- Rear housing of a robot's portrait screen.
- Datum: screen's front face, lower edge of the picture; n back, s up.
- Screen stack: 190.5 x 301.5 mm, corners R48, 4.5 mm thick, centre s 128, to sit flush. Its bosses end at n 24: x ±81, s 34 and x ±66, s 252, for 2.9 mm screws from behind.
- Two loudspeakers, 40 mm square, holes 33 mm apart, face the rear at x ±34, s 16.
- Boards behind the screen are taken out through the back, and the plate that ties the screen to the mast leaves there: x ±56, s 64 to 236.
- A rear cap is screwed on at x ±66, s 180 and x ±40, s 248.
- The neck, a hood round the plate, closes the back from the cap's lower edge at s 158 down to the mast: x ±68.
- Top: a 22 mm camera window at n 28 and six microphones, 16 mm apart, at n 44.
- The mast's face lies at n 83 where s is 60. Warm air leaves there, but no finger may enter.
- 3,000 a year.

Openings, bosses and a visible surface in one part call for injection moulding. PC-ABS with a 2.5 mm wall suits an indoor housing.

The shell is a tub, 194 x 305 x 55 mm with R50 corners and 1.5° of draft, open to the front. A rebate takes the screen stack flush. The four fixing screws sit in wells sunk from the back, so they reach the bosses at n 24 and stay out of sight from the front.

Each loudspeaker has a baffle ring, four bosses and five slots in the back wall. An opening of 116 x 176 mm lets the boards out for service and the plate through to the mast. Below it a sill runs back to n 79, which leaves 4 mm to the mast: enough for air, too little for a finger.

The holes in the top lie across the die's draw, so they need a slide. A second slide forms the shallow arc marks on one side, which stand for louder and softer.

The part in build123d (millimetres):

```python
"""Head shell."""

import math
from build123d import *

SIDES = (1, -1)  # right, left
WALL = 2.5
PILOT, BOSS_D = 2.3, 6  # for 2.9 thread-forming screws


def both_sides(points):
    """Points of the right side, and their mirror images on the left."""
    return [(s * p[0], *p[1:]) for s in SIDES for p in points]


HEAD_W, HEAD_H, HEAD_D, HEAD_R, HEAD_MID, HEAD_DRAFT = 194, 305, 55, 50, 128, 1.5
HEAD_TOP = HEAD_MID + HEAD_H / 2
GLASS_T = 2
REBATE = 1.5
RIM_CHAMFER = 0.8
FRAME_BACK = GLASS_T + WALL
ARC_MARKS = [(26, 192, 1), (26, 139, -1)]  # n, s, the way they open
NECK_HALF = 68
SHELL_SCREWS = [(s * x, h) for s in SIDES for x, h in ((81, 34), (66, 252))]
CAP_SCREWS = [(s * x, h) for s in SIDES for x, h in ((66, 180), (40, 248))]
SHELL_BOSS_N = 24
HATCH_HALF, HATCH_S = 58, (62, 238)
SILL_S, SILL_N = (59, 61), 79
SPEAKERS, SPEAKER_N, SPEAKER_PITCH = [(s * 34, 16) for s in SIDES], 45, 33
CEILING_EYE_N, CEILING_EYE_D, MIC_N, MIC_PITCH = 28, 22, 44, 16
SPEAKER_GASKET = 1.2
Y = Vector(0, 1, 0)
Z = Vector(0, 0, 1)
CUT = Mode.SUBTRACT


def tan(degrees):
    return math.tan(math.radians(degrees))


def at_x(x):
    """Sketch plane for (y, z)."""
    return Plane.YZ.offset(x)


def at_y(y):
    """Sketch plane for (x, z)."""
    return Plane.XZ.offset(-y)


def rect(u0, u1, v0, v1, r=0):
    return [(u0, v0, r), (u1, v0, r), (u1, v1, r), (u0, v1, r)]


def inset(corners, by, closed=True):
    """The corners (u, v, radius) of an outline, moved to the left of its run."""
    points, moved = [Vector(*c[:2]) for c in corners], []
    for k, (p, c) in enumerate(zip(points, corners)):
        a, b = (p - points[k - 1]).normalized(), (points[(k + 1) % len(points)] - p).normalized()
        if not closed:
            a, b = b if k == 0 else a, a if k == len(points) - 1 else b
        q = p + Z.cross(a + b) * (by / (1 + a.dot(b)))
        r = max(c[2] - by * math.copysign(1, a.cross(b).Z), 0.3) if len(c) > 2 and c[2] else 0
        moved.append((q.X, q.Y, r))
    return moved


def outline(corners, plane=Plane.XY, closed=True):
    """Lines and arcs through corners (u, v) or (u, v, radius)."""
    points, turns = [plane.from_local_coords((c[0], c[1], 0)) for c in corners], []
    for k, (p, c) in enumerate(zip(points, corners)):
        if len(c) < 3 or not c[2]:
            turns.append([p])
            continue
        a, b = (points[k - 1] - p).normalized(), (points[(k + 1) % len(points)] - p).normalized()
        half = math.acos(a.dot(b)) / 2
        reach = c[2] / math.tan(half)
        turns.append([p + a * reach, p + (a + b).normalized() * (c[2] / math.sin(half) - c[2]), p + b * reach])
    edges = []
    for turn, following in zip(turns, turns[1:] + turns[:closed]):
        edges += [Edge.make_three_point_arc(*turn)] if len(turn) == 3 else []
        edges.append(Edge.make_line(turn[-1], following[0]))
    return Wire(edges)


def profile(corners, plane=Plane.XY):
    return Face(outline(corners, plane))


def ruled(*sections):
    """A solid through sections (corners, plane)."""
    return Solid.make_loft([outline(*s) for s in sections], ruled=True)


def drafted(corners, at, start, end, degrees=0):
    """An anticlockwise outline drawn out from start to end, narrowing by its draft."""
    if not degrees:
        return Solid.extrude(profile(corners, at(start)), at(end).origin - at(start).origin)
    return ruled((corners, at(start)), (inset(corners, abs(end - start) * tan(degrees)), at(end)))


def peg(point, way, d, length, degrees=0):
    """A round boss or hole from a point, narrowing by its draft."""
    plane = Plane(origin=point, z_dir=way)
    return Solid.make_cone(d / 2, d / 2 - length * tan(degrees), length, plane) if degrees else Solid.make_cylinder(d / 2, length, plane)


def head_outline(set_in=0):
    return inset(rect(-HEAD_W / 2, HEAD_W / 2, HEAD_MID - HEAD_H / 2, HEAD_TOP, HEAD_R), set_in)


def tub(corners, front, back, draft, radius, wall):
    """A drafted, round-edged cup that opens to the front, or the room inside its wall."""
    with BuildPart() as cup:
        add(drafted(inset(corners, wall), at_y, front, back - wall, draft))
        fillet(cup.edges().group_by(Axis.Y)[-1], radius - wall)
    return cup.part


def wells(screws, floor, wall):
    """Screw wells that are sunk from the back, with that wall round them."""
    return [peg((x, floor + WALL - wall, s), Y, 6.6 + 1.4 * wall, 50, -1) for x, s in screws]


def head_body(wall=0):
    return tub(head_outline(), 0, HEAD_D, HEAD_DRAFT, 6, wall)


def speaker_screws():
    return both_sides([(SPEAKER_PITCH / 2, e * SPEAKER_PITCH / 2) for e in SIDES])


inside, side = HEAD_D - WALL, HEAD_W / 2
with BuildPart() as shell:
    add(head_body())
    chamfer(shell.edges().group_by(Axis.Y)[0], RIM_CHAMFER)
    add(head_body(WALL).cut(*wells(SHELL_SCREWS, SHELL_BOSS_N, WALL)), mode=CUT)
    add([drafted(head_outline(REBATE), at_y, 0, FRAME_BACK, 1), *wells(SHELL_SCREWS, SHELL_BOSS_N, 0)], mode=CUT)
    add([peg((x, SHELL_BOSS_N, s), Y, 3.2, WALL) for x, s in SHELL_SCREWS], mode=CUT)
    add([peg((x, inside, s), -Y, BOSS_D + 0.3, 7, 1) for x, s in CAP_SCREWS])
    add([peg((x, HEAD_D, s), -Y, PILOT, 10) for x, s in CAP_SCREWS], mode=CUT)
    for x, s in SPEAKERS:  # a baffle ring and four bosses
        posts, high = [(x + a, SPEAKER_N - SPEAKER_GASKET, s + b) for a, b in speaker_screws()], inside - SPEAKER_N
        add([peg((x, SPEAKER_N, s), Y, 37.4, high, -1), *[peg(p, Y, BOSS_D, high + SPEAKER_GASKET, -1) for p in posts]])
        add([peg((x, SPEAKER_N, s), Y, 35, high, 1), *[peg(p, Y, PILOT, high + SPEAKER_GASKET + 0.7) for p in posts]], mode=CUT)
    with BuildSketch(at_y(HEAD_D)):
        with Locations((0, sum(HATCH_S) / 2)):
            RectangleRounded(2 * HATCH_HALF, HATCH_S[1] - HATCH_S[0], 6)
        with Locations(*SPEAKERS):
            with GridLocations(0, 5, 1, 5):
                SlotOverall(24, 2.4)
    extrude(amount=WALL, mode=CUT)
    add(drafted(rect(-NECK_HALF, NECK_HALF, *SILL_S), at_y, HEAD_D, SILL_N, 1))  # a sill under the neck lets air out and keeps fingers out
    add([peg((0, CEILING_EYE_N, HEAD_TOP - 1.8), Z, CEILING_EYE_D + 0.3, 3), peg((0, CEILING_EYE_N, HEAD_TOP), -Z, 15, 5)], mode=CUT)
    add([peg(((k - 2.5) * MIC_PITCH, MIC_N, HEAD_TOP), -Z, 1.5, 5) for k in range(6)], mode=CUT)
    with BuildSketch(at_x(side)):  # marks for louder and softer; no touch keys lie behind them
        for n, s, way in ARC_MARKS:
            for r in (5, 10, 15):
                SlotArc(Edge.make_circle(r, Plane((n - 8 * way, s, 0)), 40 - 90 * way, 140 - 90 * way), 1.8)
    extrude(amount=-1.6, mode=CUT)

result = shell.part
```
